Moist exhaust gas leaves a condenser at its top and has to be led sideways into a silicone hose of 6 mm bore. Please design the pipe for that, 300 a year.

Heights are from the condenser's rim. The pipe is welded into a plug with a 6.1 mm bore that runs from -9 to 6.5 mm. A union cap, 27 mm across, surrounds the plug with its top at 5 mm; to undo it, the user has to raise it by 9 mm with the pipe still in place. The rim stands 405 mm above the vessel's feet, and the autoclave takes 480 mm. Expect up to 10 N of hose pull in any direction, steam at 121 °C, and condensate that should run back down.

A single bent tube has no joint to leak. I take 316L tube, 6 mm outside with a 1 mm wall: it fits plug and hose, and can be welded.

The upright part is 18 mm long. It fills the plug's bore and leaves 2.5 mm above it for the weld before the bend begins. The 90 degree bend has a 12 mm radius, two diameters, which keeps the tube round.

The outlet's centre is 21 mm above the rim, so its underside is 13 mm above the cap: enough for the 9 mm that the cap must rise. The highest point is 24 mm above the rim, or 429 mm over the feet, which fits the autoclave. A straight end of 16 mm takes the hose. The end is plain and no thicker than the hose's bore, so by itself it does not hold the hose against a 10 N pull, and exhaust gas would escape into the room. I therefore add a stainless screw hose clamp, up to 9 mm wide and sized for the hose's outside, to be bought with each pipe. Even at a friction of 0.2, for wet steel, 10 N takes only 10 / 0.2 = 50 N of squeeze in all, which such a clamp gives several times over. The pipe reaches 14.5 mm beyond the cap's edge, so the clamp sits clear of the rising cap with 5.5 mm to spare. Its screw may stand up, as the autoclave leaves 51 mm above the pipe. The straight end lies level, so the hose has to rise from it if its condensate is to run back.

A 10 N pull on the end, at worst about 32 mm from the weld, gives 320 / 17 = 19 MPa there.

The model, in CadQuery:

```python
"""Exhaust elbow. z = 0 is the pipe's lower end, 9 mm below the condenser's rim."""

from math import cos, radians, sin
import cadquery as cq

PIPE_D = 6
PIPE_WALL = 1
ELBOW_PATH = [18, (90, 12), 16]  # the last straight takes the hose and its screw clamp


def polar(r, angle):
    return r * cos(radians(angle)), r * sin(radians(angle))


def bent(path, d, wall=0):
    """Rod or tube that starts up the z axis and bends toward x."""
    line, heading = cq.Workplane("XZ"), 90
    for move in path:
        if isinstance(move, tuple):
            angle, radius = move
            chord = 2 * radius * sin(radians(angle / 2))
            line = line.tangentArcPoint(polar(chord, heading - angle / 2))
            heading -= angle
        else:
            line = line.polarLine(move, heading)
    section = cq.Workplane("XY").circle(d / 2)
    if wall:
        section = section.circle(d / 2 - wall)
    return section.sweep(line)


result = bent(ELBOW_PATH, PIPE_D, PIPE_WALL)
```
